- A small plate on the outside of a surgical robot arm, where clips for the drape and loose cables are attached.
- It goes in two places; the tighter seat is flat, 38 x 14 mm, with fully rounded ends.
- Each seat has two M4 threads, 24 mm apart on its long middle line.
- Load: a snagged drape may pull with 50 N, straight off the arm.
- It is wiped with disinfectant, and gloves and film touch it, so no sharp edges.
- Two per robot, 120 a year.

With a thread near each end, the plate is a short beam 24 mm long. A 50 N pull in the middle bends it with 50 x 24 / 4 = 300 N mm. Without a hole there, 13 mm of width and 3 mm of thickness give 19.5 mm³ and 15 MPa, far below what 6061-T6 bears.

The outline is two 6.5 mm radii about the screws joined by straight sides, 37 x 13 mm. That leaves 0.5 mm all round in the seat and no corners. Two 4.5 mm holes take the screws.

With those two holes alone, the plate would have nothing to hold a clip: its own screws fill both, and its back lies flat on the seat, so a clip can't hook behind it. So an M4 thread goes through its middle, for a clip's screw that ends within the 3 mm; a longer one would press on the seat. Between the 7.6 mm heads of the plate's own screws, a clip has 24 - 7.6 = 16.4 mm. The thread leaves 9 mm of the plate's width there, so 13.5 mm³ and 22 MPa under the same pull, still far below what 6061-T6 bears.

It is laser cut from sheet. Tumbling rounds the cut edges for film and gloves, and paint protects it from the disinfectant. The thread is tapped after tumbling, and plugged while the plate is painted.

CAD program (CadQuery, mm):

```python
"""Clip plate."""

import cadquery as cq

CLEAR = {2.5: 2.9, 3: 3.4, 4: 4.5, 5: 5.5, 6: 6.6, 8: 9, 10: 11, 12: 13.5}
CLIP_SCREWS, CLIP_THICK = [(-12, 0), (12, 0)], 3  # a plate for drape and cable clips sits on the turret and on the upper arm's back

plate = (
    cq.Workplane("XY")
    .slot2D(24 + 2 * 6.5, 2 * 6.5)
    .extrude(CLIP_THICK)
    .faces(">Z")
    .workplane(origin=(0, 0, 0))
    .pushPoints(CLIP_SCREWS)
    .hole(CLEAR[4])
    .faces(">Z")
    .workplane(origin=(0, 0, 0))
    .hole(4)  # M4 thread for a clip's screw
)

result = plate
```
